Rubber sleeves on pull-up handles tend to creep inward under the hands, and this ring closes the sleeve's inner end and stops that. It sits on a powder-coated 25 mm steel bar against a sleeve 31.5 mm across; on some handles it must first slide round a bend of 60 mm centreline radius, and it has to lock anywhere on the bar with nothing standing proud. Glue takes the main pull on the sleeve. Sweat and wet wipes reach the ring, and 3,600 are needed a year.

The bend settles the bore and the length together. On its inner side the bar's radius is 47.5 mm, so a ring 10 mm long needs about 10² / (8 x 47.5) = 0.26 mm of extra bore. Paint on both sides of the bar adds about 0.16 mm. A 26 mm bore passes with room to spare.

The outside is 33 mm, a little above the sleeve, so it covers the rubber's edge. Chamfers of 0.5 mm keep it kind to the hand.

That leaves a 3.5 mm wall, enough for M3 threads. Two M3 x 4 set screws face each other across the ring. When they touch the bar, their ends lie within 0.1 mm of the outside, since 12.5 + 4 = 16.5 mm.

Aluminium 6061-T6 turns quickly from tube and does not rust under sweat. The cross holes are drilled and tapped in a jig.

The model, in FreeCAD:

```python
"""Grip collar."""

import FreeCAD as App
import Part
from FreeCAD import Vector

M3 = 3
GRIP_BORE = 26
COLLAR_D, COLLAR_L = 33, 10
BREAK = 0.5

collar = Part.makeCylinder(COLLAR_D / 2, COLLAR_L)
rims = [e for e in collar.Edges if isinstance(e.Curve, Part.Circle)]
collar = collar.makeChamfer(BREAK, rims)
collar = collar.cut(Part.makeCylinder(GRIP_BORE / 2, COLLAR_L))

# M3 hole along y, through both walls
cross_hole = Part.makeCylinder(
    M3 / 2, 2 * COLLAR_D, Vector(0, -COLLAR_D, COLLAR_L / 2), Vector(0, 1, 0)
)

result = collar.cut(cross_hole)
Part.show(result)
```
